The hood of a display robot's head nods on a fixed 8 mm pin, and this piece hangs it there. The pin lies crosswise, 14 mm ahead of the inner face of the hood's 3 mm aluminium back plate. It is held by a steel bracket, 64 mm wide outside, whose rounded ends reach 9 mm round the pin's axis. The yoke goes outside that bracket with a flanged bush on each side: 8 mm bore, 10 mm outside, 5.5 mm long, with a flange of 15 × 1 mm. The hood swings up to 40° and pulls rearward on the pin with up to 200 N. It must come off from behind by two M4 countersunk screws, 20 mm either side of the middle and level with the pin. Outdoors; six a year.

A U of 3 mm S355, cut by laser and bent, reaches round the bracket and turns its back to the hood.

Its width adds up from the inside: 64 mm of bracket, then on each side 0.3 mm of play, a 1 mm bush flange and the 3 mm leg, which makes 72.6 mm. The flanges keep the hood centred.

The back lies against the hood, so its inner face is 11 mm from the pin. The bracket's 9 mm rounding passes the flat of the back with 2 mm to spare at every angle. In the bends, which have an inner radius of 3 mm, its outer corners have 1 mm, or 0.8 mm when the hood has moved over by its side play. The legs are 20 mm wide and end round about the pin, with 5 mm of steel round each bush.

Each leg takes 100 N, 14.8 mm outside its screw. That gives 1.5 N m and about 62 MPa at the M4 thread. The threads are cut straight into the back, so no nuts are needed inside the hood.

Both bush seats are reamed in line after bending, since a bend alone wouldn't align them.

CAD program (CadQuery, mm):

```python
"""Hood yoke. The pin's axis is the x axis, with the origin midway between the legs; z points ahead, so the back that lies against the hood is at the bottom."""

import cadquery as cq

SIDES = (-1, 1)
NEST = 0.3  # play on each side where a bent or sawn piece goes into another
NOD_BUSH = (8, 10, 5.5, 15, 1)
NOD_PIVOT = (-121, 1698)
HINGE_T = 3
TRUNNION_W = 64
HINGE_SCREW = 20
HOOD_YOKE_H = 20
HOOD_YOKE_W = TRUNNION_W + 2 * (NEST + NOD_BUSH[4] + HINGE_T)
HOOD_Y = (-138, 150)
HOOD_END_T = 3


def fork(width, depth, drop, t):
    """A U whose legs end round about the x axis."""
    r = t  # thinner sheet is bent at its own thickness
    outside = (
        cq.Workplane("YZ", origin=(-width / 2, 0, 0))
        .moveTo(-depth / 2, 0)
        .lineTo(-depth / 2, -drop)
        .lineTo(depth / 2, -drop)
        .lineTo(depth / 2, 0)
        .threePointArc((0, depth / 2), (-depth / 2, 0))
        .close()
        .extrude(width)
        .edges("|Y")
        .fillet(r + t)
    )
    inside = (
        cq.Workplane("XY", origin=(0, 0, t - drop))
        .box(width - 2 * t, depth, drop + depth / 2, centered=(True, True, False))
        .edges("|Y and <Z")
        .fillet(r)
    )
    return outside.cut(inside)


HOOD_BACK_Y = HOOD_Y[0] + HOOD_END_T

drop = NOD_PIVOT[0] - HOOD_BACK_Y
bore = cq.Workplane("YZ", origin=(-HOOD_YOKE_W / 2, 0, 0)).circle(NOD_BUSH[1] / 2).extrude(HOOD_YOKE_W)
screws = (
    cq.Workplane("XY", origin=(0, 0, -drop))
    .pushPoints([(s * HINGE_SCREW, 0) for s in SIDES])
    .circle(4 / 2)  # tapped M4
    .extrude(HINGE_T)
)
yoke = fork(HOOD_YOKE_W, HOOD_YOKE_H, drop, HINGE_T).cut(bore).cut(screws)

result = yoke
```
